The plastic cap on a robot joint needs a seal against dust and splashes, to IP54.

The joint's body is a cylinder of 58 mm radius, cut off by a plane tilted 23° from square. Its wall at that rim is 3 to 4 mm thick and milled flat. The cap has a matching flat ledge inside a lip; the lip's inner face lies 0.15 mm outside the cylinder. At the narrow sides and the low end the ledge reaches 2.9 mm in from the cylinder's surface; at the high end it is wider. When three M3 screws pull the cap home on its stops, 2 mm remain between ledge and rim.

The cap is plastic and must not bow between its screws. It comes off for service, and the seal should come off with it and not fall into the electronics. Each arm has three such caps, so 15,000 seals a year.

Only three screws press on a plastic cap, so the seal must be soft. Closed-cell foam gives way under little force, where solid rubber would bow the cap between its screws.

The sheet is 3 mm thick and is squeezed to the 2 mm gap, by a third. That takes up small errors of rim and ledge.

A tilted cut through a cylinder is an ellipse, so the ring is one too: 115.2 mm across and 115.2/cos 23° = 125.1 mm long outside. This leaves 0.4 mm to the body's edge at the narrow sides, so the foam doesn't catch on the lip there. At the high end a centred ring would: the lip runs along the joint's axis, 23° off the foam's edge, and over 3 mm of foam closes in by 3 × tan 23° = 1.3 mm, where there is 0.6 mm of room. So the ring is stuck on against the lip at the low end. At the high end the free foam then only brushes the lip, by about 0.1 mm, and gives way. The band is 3.2 mm wide at the narrow sides, about the width of the rim. The ledge is narrower there: it backs the outer 2.5 mm, which do the sealing, and the inner 0.7 mm hang free.

It is flat and has one thickness, so a steel-rule die cuts it from self-adhesive sheet. The adhesive holds it to the cap's ledge when the cap comes off.

The model, in CadQuery:

```python
"""Large gasket."""

from math import cos, radians
import cadquery as cq

RIM_SLOPE = 23
LARGE_R = 58
GASKET = 3
GASKET_WIDTH = 3.2
GASKET_PLAY = 0.4

outer_r = LARGE_R - GASKET_PLAY
inner_r = outer_r - GASKET_WIDTH

ring = (
    cq.Workplane("XY")
    .ellipse(outer_r / cos(radians(RIM_SLOPE)), outer_r)
    .ellipse(inner_r / cos(radians(RIM_SLOPE)), inner_r)
    .extrude(GASKET)
)

result = ring
```
